Garden waste goes into this bin, which hangs in a rectangular steel hoop behind a cart's post and lifts out by hand. Datum: the hoop's centre, at its top edge. The hoop is 230 mm wide and 200 mm deep outside, with 24 mm corners, made of 2 mm strip, 45 mm high.

Two screw heads, 14 mm across, stand 3.3 mm proud inside the middle of its front, 8.5 and 36.5 mm below the top edge. Further down, from 176 to 201 mm, a knob reaches to 90.5 mm ahead of the centre. The post leans back underneath, so stay within 300 mm below the datum.

It must hold at least 8 litres and 8 kg, must not slip off the hoop when the cart is tipped, and should shed wet soil easily. Required: 20,000 a year.

Polypropylene sheds wet soil and doesn't rust, and an open tapered tub is a simple injection moulding. The wall is 1.6 mm. At 268 mm below the hoop's top edge the bin holds about 9.5 litres.

The rim is a folded-over channel 8 mm high, 0.5 mm larger than the hoop all round, and rests on its top edge. The body starts 3.6 mm inside the strip to make room for the screw heads. That gap alone would let the bin slide off its seat, so ribs under the rim fill it to within 1 mm of the hoop. They run on 11 mm below the rim and slope away as a lead-in.

The sides taper 3 degrees, which releases the moulding and the soil, and leaves about 5 mm to the knob. The bottom edge is rounded to 8 mm.

CAD program (FreeCAD, mm):

```python
"""Rear bin."""

from math import radians, tan

import FreeCAD as App
import Part
from FreeCAD import Vector

BAND_T = 2
REAR_W = 230
REAR_D = 200
REAR_R = 24
BIN_WALL = 1.6
BOX_GAP = 3.6
BIN_PLAY, CENTRING_H = 1, 10  # ribs centre the bin, so that it can't slip off its hoop
BIN_EDGE = 8
RIM_OVER = 0.5
BOX_DEPTH, BOX_TAPER, RIM_H, RIM_R = 268, 3, 8, 3
RIB_T, RIB_PITCH, RIBS = 1.2, 32, 6  # ribs under the rim
DRAFT = 1


def slope(angle):
    return tan(radians(angle))


def outline(grow, corner_r, z):
    x = REAR_W / 2 + grow - corner_r
    y = REAR_D / 2 + grow - corner_r
    corners = [
        Part.makeCircle(corner_r, Vector(cx, cy, z), Vector(0, 0, 1), start, start + 90)
        for cx, cy, start in ((x, y, 0), (-x, y, 90), (-x, -y, 180), (x, -y, 270))
    ]
    edges = []
    for corner, following in zip(corners, corners[1:] + corners[:1]):
        side = Part.makeLine(
            corner.valueAt(corner.LastParameter), following.valueAt(following.FirstParameter)
        )
        edges += [corner, side]
    return Part.Wire(edges)


def tapered(grow, z, height, taper, edge_r):
    """A block on the rear hoop's outline, grown all round at z, that narrows to its far face, where the edge is rounded."""
    shrunk = grow - abs(height) * slope(taper)
    near = outline(grow, REAR_R + grow, z)
    far = outline(shrunk, REAR_R + (grow if height < 0 else shrunk), z + height)
    block = Part.makeLoft([near, far], True, True)
    far_face = max(block.Faces, key=lambda face: abs(face.CenterOfMass.z - z))
    return block.makeFillet(edge_r, far_face.Edges)


def prism(points, direction):
    return Part.Face(Part.makePolygon(points + points[:1])).extrude(direction)


def rib_blade(rim, guide):
    """Two opposite ribs: they stiffen the rim, and run on below it to a lead-in."""
    sections = (
        (0, guide),
        (-CENTRING_H / 2, guide - 0.2),
        (-1.5 * CENTRING_H, guide - 3 * BOX_GAP),
    )
    profile = [Vector(-RIB_T, width / 2, z) for z, width in sections]
    profile += [Vector(-RIB_T, -width / 2, z) for z, width in reversed(sections)]
    bottom = -1.5 * CENTRING_H
    top_x = RIB_T / 2
    bottom_x = top_x + bottom * slope(DRAFT)
    drafted = prism(
        [
            Vector(-top_x, -rim / 2, 0),
            Vector(top_x, -rim / 2, 0),
            Vector(bottom_x, -rim / 2, bottom),
            Vector(-bottom_x, -rim / 2, bottom),
        ],
        Vector(0, rim, 0),
    )
    lead_in = drafted.common(prism(profile, Vector(2 * RIB_T, 0, 0)))
    stiffener = Part.makeBox(RIB_T, rim, RIM_H - BIN_WALL, Vector(-RIB_T / 2, -rim / 2, 0))
    return lead_in.fuse(stiffener)


wall = -BAND_T - BOX_GAP + RIM_H * slope(BOX_TAPER)
box = (
    tapered(RIM_OVER, 0, RIM_H, 2, RIM_R)
    .cut(tapered(RIM_OVER - BIN_WALL, 0, RIM_H - BIN_WALL, 2, RIM_R - BIN_WALL))
    .fuse(tapered(wall, RIM_H, -RIM_H - BOX_DEPTH, BOX_TAPER, BIN_EDGE))
)
for turn, width in (0, REAR_D), (90, REAR_W):
    blade = rib_blade(width + 2 * RIM_OVER - BIN_WALL, width - 2 * (BAND_T + BIN_PLAY))
    ribs = [
        blade.translated(Vector((i - (RIBS - 1) / 2) * RIB_PITCH, 0, 0)).rotated(
            Vector(0, 0, 0), Vector(0, 0, 1), turn
        )
        for i in range(RIBS)
    ]
    box = box.multiFuse(ribs)
box = box.cut(tapered(wall - BIN_WALL, RIM_H, BIN_WALL - RIM_H - BOX_DEPTH, BOX_TAPER, BIN_EDGE - BIN_WALL))

result = box.removeSplitter()
Part.show(result)
```
